Background: in a prosthetic ankle, a pin in the foot pulls and pushes a piston rod through this link. The pin's axis is the datum; up is toward the rod.

1. Pin: 8.96 mm in diameter, in bushes that begin 6.0 mm to each side of the middle.
2. Pocket round the pin: 11.8 mm wide, its floor 8.7 mm below the axis and its rear wall 9.2 mm behind it.
3. Rod: 12 mm in diameter, its end face 11.5 mm above the axis, tapped M8 × 1 to a depth of 13.5 mm.
4. Load: up to 6.1 kN of pull at each step, two million times; the foot rocks 9° about the pin.
5. It must come off the rod for service.
6. Sweat and rain.
7. 1,500 a year.

Pull at every step makes this a fatigue part. The eye is 10.8 mm wide, so the pin bears on it with 6.1 kN / (9 × 10.8 mm) = 63 MPa, and the sides of the 16.4 mm ball, 66 mm² in all, carry 92 MPa. It leaves half a millimetre to each pocket wall, and its underside is cut off 7.9 mm below the axis, 0.8 mm short of the floor.

A solid 11.4 mm neck, blended into the ball with a 3 mm radius, carries the shoulder up to the rod. It keeps the eye's bending out of the stud. The M8 × 1 stud is 12 mm long. Next to the shoulder it is cut to a 6.4 mm waist with rounded ends, so no thread root lies at the loaded corner; the pull alone gives 190 MPa there. The stud is set with threadlocker and tightened to 10 N m, which clamps the shoulder to the rod with about 6 kN, so that it feels only part of each pull; left loose, it would feel the whole, and its threads would tire.

Ball, neck and stud are round about one axis, so they are turned from bar. Flats and eye are then milled. Stainless 420 is hardened, tempered tough and ground in the eye.

CAD program (CadQuery, mm):

```python
"""Trunnion. The pin lies all round in the ground eye, and turns in the foot's bushes."""

from math import sqrt
import cadquery as cq

LEAD_IN = 0.4  # chamfer at the mouth of each fit
PIN_D = 9
EYE_D, EYE_HALF, NECK_D, NECK_R, EYE_SHOULDER, EYE_END = 16.4, 5.4, 11.4, 3, 11.5, 7.9  # a solid neck keeps the eye's bending out of the stud
STUD_D = 8
STUD_L = 12
WAIST_D = 6.4
WAIST_L = 4
WAIST_R = 1.25
STUD_TOP = EYE_SHOULDER + STUD_L
STUD = [(STUD_D - 1.4, STUD_TOP), (STUD_D, STUD_TOP - 0.7), (STUD_D, EYE_SHOULDER + WAIST_R), (WAIST_D + 2 * WAIST_R, EYE_SHOULDER + WAIST_R), (WAIST_D + 2 * WAIST_R, EYE_SHOULDER), (NECK_D, EYE_SHOULDER)]
FAR = 70


def turned(*outline):
    """A solid of revolution about the z axis, its half section through points (diameter, z)."""
    section = cq.Workplane("XZ").polyline([(d / 2, z) for d, z in outline]).close()
    return section.revolve(360, (0, 0, 0), (0, 1, 0))


def cross_bore(d, half):
    """A bore along y through a width of twice half, with a lead-in at each mouth."""
    mouth = [(d, half - LEAD_IN), (d + 2 * LEAD_IN, half), (0, half)]
    bore = turned(*mouth, *[(size, -z) for size, z in mouth[::-1]])
    return bore.rotate((0, 0, 0), (1, 0, 0), 90)


def trunnion_section():
    """Stud, neck and ball, before the waist is cut."""
    ball_r = EYE_D / 2
    # Centre of the fillet between neck and ball
    x = NECK_D / 2 + NECK_R
    z = sqrt((ball_r + NECK_R) ** 2 - x**2)
    on_ball = ball_r / (ball_r + NECK_R)
    return (
        cq.Workplane("XZ")
        .moveTo(0, STUD_TOP)
        .polyline([(d / 2, h) for d, h in STUD], includeCurrent=True)
        .lineTo(NECK_D / 2, z)
        .tangentArcPoint((x * on_ball, z * on_ball), relative=False)
        .threePointArc((ball_r, 0), (0, -ball_r))
        .close()
    )


trunnion = trunnion_section().revolve(360, (0, 0, 0), (0, 1, 0))

# The stud's waist is rounded at both ends, against fatigue
waist = (
    cq.Sketch()
    .rect(NECK_D, WAIST_L)
    .vertices()
    .fillet(WAIST_R)
    .reset()
    .moved(cq.Location(((WAIST_D + NECK_D) / 2, EYE_SHOULDER + WAIST_L / 2, 0)))
)
trunnion = trunnion.cut(
    cq.Workplane("XZ").placeSketch(waist).revolve(360, (0, 0, 0), (0, 1, 0))
)
trunnion = trunnion.intersect(
    cq.Workplane("XY", origin=(0, 0, -EYE_END)).box(FAR, 2 * EYE_HALF, FAR, centered=(True, True, False))
)
trunnion = trunnion.cut(cross_bore(PIN_D, EYE_HALF))

result = trunnion
```
